Between strokes of a sealant gun, something must keep its smooth 8 mm rod from being pushed back, yet let it slide forward and come free under the thumb.

Requirements, with heights from the rod's axis:
- Two round lugs, 5.5 mm in diameter, support the part from behind, 13 mm up. They stand on both sides of a fin 4.5 mm thick.
- A spring 6.5 mm outside, of 0.6 mm wire, pushes it rearward 32 mm down.
- A plastic selector with a channel 24.2 mm wide slides 4 mm along it. Nubs of 1.2 mm radius must click in at 16.5 and 12.5 mm up, and it needs a stop 29 mm down.
- It holds up to 2,500 N, from a friction of 0.14.
- A thumb presses forward below the spring, with 30 N at most when the rod is unloaded.
- 50,000 a year, used in rain.

A flat plate that stands cocked on the rod does all three jobs: a rod pushed back cocks it harder, a rod moving forward straightens it, and so does the thumb. I blank it from 3.5 mm C45 in a progressive die, then harden it, zinc plate it and bake it.

The 8.2 mm hole is countersunk from behind to a 2.7 mm land, so it locks from 2.7/(2 × 13) = 0.10, by estimate 0.125 at worst. A fork 5.8 mm wide passes the fin and leaves a prong before each lug.

The edges are 24 mm apart for the selector, with two notches 0.8 mm deep on each side. Below, the plate widens to 27 mm, and that shoulder is the selector's stop. A 4.4 mm half-sheared pip centres the spring. The tab is bent back 38° on a 7 mm radius, two thicknesses, so that the strip doesn't crack. At 2,500 N I estimate a stress just under yield, the plate's weak point, to be tested.

The model, in FreeCAD:

```python
"""Release plate."""

from math import cos, radians, tan
import FreeCAD as App
import Part
from FreeCAD import Vector

PLATE_T = 3.5
PLATE_TOP = 20
PLATE_HALF = 13.5
TRACK_HALF = 12
PLATE_HOLE, PLATE_LAND = 8.2, 2.7  # countersunk from behind, down to the land that bites
FORK_HALF, FORK_Y = 2.9, 8.7  # slot for the fin's tail
BEND_Y, BEND_R, BEND, TAB_L, TAB_HALF = -38.2, 7, 38, 12.5, 10
PIP_Y, PIP_D, PIP_H = -32, 4.4, 1.5
SELECTOR_Y0 = -25
SELECTOR_TRAVEL = 4
NUB_Y = 16.5
NOTCH = 0.8
NOTCH_R = PLATE_T / 2
NOTCH_RAMP = 35
SHOULDER_Y = SELECTOR_Y0 - SELECTOR_TRAVEL


def outline(corners):
    """A flat piece of plate through (u, v) or (u, v, radius) corners."""
    points = [Vector(c[0], c[1], -PLATE_T / 2) for c in corners]
    body = Part.Face(Part.makePolygon(points + points[:1])).extrude(Vector(0, 0, PLATE_T))
    for u, v, radius in [c for c in corners if len(c) > 2]:
        corner = Vector(u, v, 0)
        nearest = min(body.Edges, key=lambda e: e.CenterOfMass.distanceToPoint(corner))
        body = body.makeFillet(radius, [nearest])
    return body


def mirrored(corners):
    return [(-u, *rest) for u, *rest in corners[::-1]]


PLATE_FORK = [(FORK_HALF, FORK_Y, 2.5), (FORK_HALF, PLATE_TOP, 1.5), (TRACK_HALF, PLATE_TOP, 1.5)]
NOTCH_APEX = NOTCH + NOTCH_R / cos(radians(NOTCH_RAMP)) - NOTCH_R
NOTCH_HALF = NOTCH_APEX / tan(radians(NOTCH_RAMP))
PLATE_TRACK = [*[corner for y in (NUB_Y, NUB_Y - SELECTOR_TRAVEL)
                 for corner in ((TRACK_HALF, y + NOTCH_HALF), (TRACK_HALF - NOTCH_APEX, y, NOTCH_R), (TRACK_HALF, y - NOTCH_HALF))],
               (TRACK_HALF, SHOULDER_Y, 0.4), (PLATE_HALF, SHOULDER_Y, 0.8)]
PLATE_TAB = [(PLATE_HALF, 0), (TAB_HALF, -TAB_L, 3)]

edge = PLATE_FORK + PLATE_TRACK + [(PLATE_HALF, BEND_Y)]
bend_z = PLATE_T / 2 + BEND_R
bend_centre = Vector(0, BEND_Y, bend_z)
bend_axis = Vector(-1, 0, 0)

section = Part.Face(Part.makePolygon([
    Vector(-PLATE_HALF, BEND_Y, -PLATE_T / 2),
    Vector(PLATE_HALF, BEND_Y, -PLATE_T / 2),
    Vector(PLATE_HALF, BEND_Y, PLATE_T / 2),
    Vector(-PLATE_HALF, BEND_Y, PLATE_T / 2),
    Vector(-PLATE_HALF, BEND_Y, -PLATE_T / 2),
]))
bend = section.revolve(bend_centre, bend_axis, BEND)
tab = (
    outline(PLATE_TAB + mirrored(PLATE_TAB))
    .translated(Vector(0, BEND_Y, 0))
    .rotated(bend_centre, bend_axis, BEND)
)
plate = outline(edge + mirrored(edge)).fuse(bend).fuse(tab).removeSplitter()

hole = Part.makeCylinder(PLATE_HOLE / 2, PLATE_T, Vector(0, 0, -PLATE_T / 2))
countersink = Part.makeCone(
    PLATE_HOLE / 2,
    PLATE_HOLE / 2 + PLATE_T - PLATE_LAND,
    PLATE_T - PLATE_LAND,
    Vector(0, 0, PLATE_LAND - PLATE_T / 2),
)
plate = plate.cut(hole).cut(countersink)

# half-sheared pip for the spring
pip = Part.makeCylinder(PIP_D / 2, PIP_H, Vector(0, PIP_Y, -PLATE_T / 2 - PIP_H))
plate = plate.fuse(pip).cut(pip.translated(Vector(0, 0, PLATE_T)))

result = plate.removeSplitter()
Part.show(result)
```
